- What it does: holds a battery pack down on a robot's flat base plate, and stops it from sliding in any direction.
- Pack: 70 mm long (fore and aft), 112 mm wide, 38 mm high, 590 g; standing on the plate.
- A foam pad, 3 mm thick when free, lies on the pack and should be squeezed to about 2 mm.
- Base plate: M4 screws come up from below, 68 mm to each side of the pack's middle.
- A cover leaves 50 mm of height above the plate.
- Worst load: the robot stops from 0.87 m/s within 12 mm, with a peak of about 63 m/s².
- The pack must come out with those two screws undone.
- Quantity: 120 a year.

One sheet part can do the whole job: a hat section over the pack, with two lips for the fore-and-aft direction. It is 1.5 mm 5052 aluminium, laser-cut and bent, 40 mm wide.

The legs stand 113 mm apart, 0.5 mm clear of the pack on each side. The underside is 40.1 mm above the plate, which leaves the pad 2.1 mm. The feet are 20 mm long and take clinch nuts at 68 mm, so the screws need no spanner inside.

The lips hang down at the pack's front and rear, 0.2 mm clear, and overlap it by 12.4 mm. In the worst stop the pack pushes with 0.59 x 63 = 37 N. Even at the lip's very edge, about 15 mm below the bend, that gives 37 x 15 / 15 = 37 MPa, far below the sheet's yield.

The model, in FreeCAD:

```python
"""Battery strap."""

import FreeCAD as App
import Part
from FreeCAD import Vector
import math

X = Vector(1, 0, 0)
Y = Vector(0, 1, 0)
Z = Vector(0, 0, 1)
SIDES = (1, -1)  # left, right
CLINCH_HOLE = {3: 4.2, 4: 5.4}
BATTERY_SIZE = (70, 112, 38)
STRAP_LIP = (20, 16)  # half width and depth of the lips that hold the pack fore and aft
STRAP_T = 1.5
STRAP_W = 40
STRAP_FOOT = 20
STRAP_HOLE_Y = 68
PAD_GAP = 2.1


def outline(points):
    """A face through (corner, radius), where all rounded corners are square."""
    bends = []
    for i, (corner, r) in enumerate(points):
        back = (points[i - 1][0] - corner).normalize()
        ahead = (points[(i + 1) % len(points)][0] - corner).normalize()
        middle = corner + (back + ahead) * (r * (1 - math.sqrt(0.5)))
        bends.append((corner + back * r, middle, corner + ahead * r))
    edges = []
    for i, (first, middle, last) in enumerate(bends):
        edges.append(Part.LineSegment(bends[i - 1][2], first).toShape())
        if points[i][1]:
            edges.append(Part.Arc(first, middle, last).toShape())
    return Part.Face(Part.Wire(edges))


def channel(half, across, along, width):
    """A bent strip, symmetric about Z. half holds (u, z) or (u, z, corner radius), with u measured across."""
    points = [*half, *[(-p[0], *p[1:]) for p in half[::-1]]]
    start = along * (-width / 2)
    corners = [(start + across * p[0] + Z * p[1], p[2] if len(p) == 3 else 0) for p in points]
    return outline(corners).extrude(along * width)


STRAP_Y, STRAP_H = BATTERY_SIZE[1] / 2 + 0.5, BATTERY_SIZE[2] + PAD_GAP

t, end = STRAP_T, STRAP_Y + STRAP_FOOT
half = [(STRAP_Y, STRAP_H, t), (STRAP_Y, 0, 2 * t), (end, 0), (end, t), (STRAP_Y + t, t, t), (STRAP_Y + t, STRAP_H + t, 2 * t)]
strap = channel(half, Y, X, STRAP_W)

heel, (half_lip, depth) = BATTERY_SIZE[0] / 2 + 0.2 + t, STRAP_LIP
top = STRAP_H + t
lips = [(heel - t, STRAP_H, t), (heel - t, top - depth), (heel, top - depth), (heel, top, 2 * t)]
strap = strap.fuse(channel(lips, X, Y, 2 * half_lip)).removeSplitter()

for s in SIDES:
    strap = strap.cut(Part.makeCylinder(CLINCH_HOLE[4] / 2, t + 2, Vector(0, s * STRAP_HOLE_Y, -1)))

result = strap
Part.show(result)
```
